Every quarter turn, a valve's user should feel a click as a rotating cross pin passes under this stationary part. The pin is 2 mm thick and 14 mm long, centred on the shaft axis, and sticks out of a 9 mm round head. A spring presses on the part from above with 39 N through a flange 15.2 mm across, and that force must reach the pin at every angle. The part sits in a 17.6 mm bore with two opposite recesses, 5 mm wide, 19.2 mm across their ends and with 1.3 mm corner radii; it may rise 0.6 mm in them but not turn. The click should add roughly 0.2 N·m with greased friction of 0.1. It runs in greasy fuel, and 20,000 are needed a year.

Line contact with a hardened pin calls for a hard, rustproof strip: 301 spring steel, 0.8 mm thick, stamped in a progressive die and tumbled to round the notch edges.

Four notches, 90 degrees apart, are 1.2 mm wide. Being narrower than the pin, they rest on it instead of dropping past it, so the spring load always gets through. Their edges meet the pin at asin(0.6) = 37 degrees and rise 0.2 mm to leave it. At a mean radius of 5.8 mm the click takes 39 × tan(37° + 6°) × 5.8 = 0.21 N·m.

The notches reach 7.5 mm from the axis, past the pin's ends at 7 mm, and leave about 1 mm of rim. The bore is 9.3 mm, clear of the head.

Two tabs, 4.8 mm wide and 19 mm across, have 0.1 mm of play in the recesses. The disc is only 17.1 mm across, so the tabs take the torque and their root fillets stay clear of the bore.

The model, in FreeCAD:

```python
"""Detent washer."""

import FreeCAD as App
import Part
from FreeCAD import Vector

RECESS_W = 5
RECESS_SPAN = 19.2
RECESS_R = 1.3
DETENT_D, DETENT_BORE, DETENT_T, DETENT_PLAY, DETENT_R = 17.1, 9.3, 0.8, 0.1, 0.4  # the tabs' roots clear the 17.6 mm bore
NOTCH_W, NOTCH_REACH = 1.2, 7.5  # the pin bears on their edges at 37 degrees, so the spring always loads the pin

Z = Vector(0, 0, 1)


def upright_edges(shape):
    return [e for e in shape.Edges if e.BoundBox.ZLength > DETENT_T / 2]


def tab(y):
    r = RECESS_R - DETENT_PLAY
    x = RECESS_W / 2 - DETENT_PLAY - r
    outline = [
        Part.LineSegment(Vector(-x, y - r, 0), Vector(x, y - r, 0)),
        Part.Arc(Vector(x, y - r, 0), Vector(x + r, y, 0), Vector(x, y + r, 0)),
        Part.LineSegment(Vector(x, y + r, 0), Vector(-x, y + r, 0)),
        Part.Arc(Vector(-x, y + r, 0), Vector(-x - r, y, 0), Vector(-x, y - r, 0)),
    ]
    wire = Part.Wire([c.toShape() for c in outline])
    return Part.Face(wire).extrude(Vector(0, 0, DETENT_T))


tab_y = RECESS_SPAN / 2 - RECESS_R
tabs = [tab(-tab_y), tab(tab_y)]

notch = Part.makeBox(2 * NOTCH_REACH, NOTCH_W, DETENT_T, Vector(-NOTCH_REACH, -NOTCH_W / 2, 0))
notch = notch.makeFillet(DETENT_R, upright_edges(notch))

# the disc's seam lies under a tab
disc = Part.makeCylinder(DETENT_D / 2, DETENT_T).rotated(Vector(), Z, 90)
washer = disc.multiFuse(tabs).removeSplitter()

# roots of the tabs
roots = [e for e in upright_edges(washer) if RECESS_W / 2 < abs(e.CenterOfMass.y) < DETENT_D / 2]
washer = washer.makeFillet(DETENT_R, roots)

washer = washer.cut(Part.makeCylinder(DETENT_BORE / 2, DETENT_T))
washer = washer.cut(notch)
washer = washer.cut(notch.rotated(Vector(), Z, 90))

result = washer
Part.show(result)
```
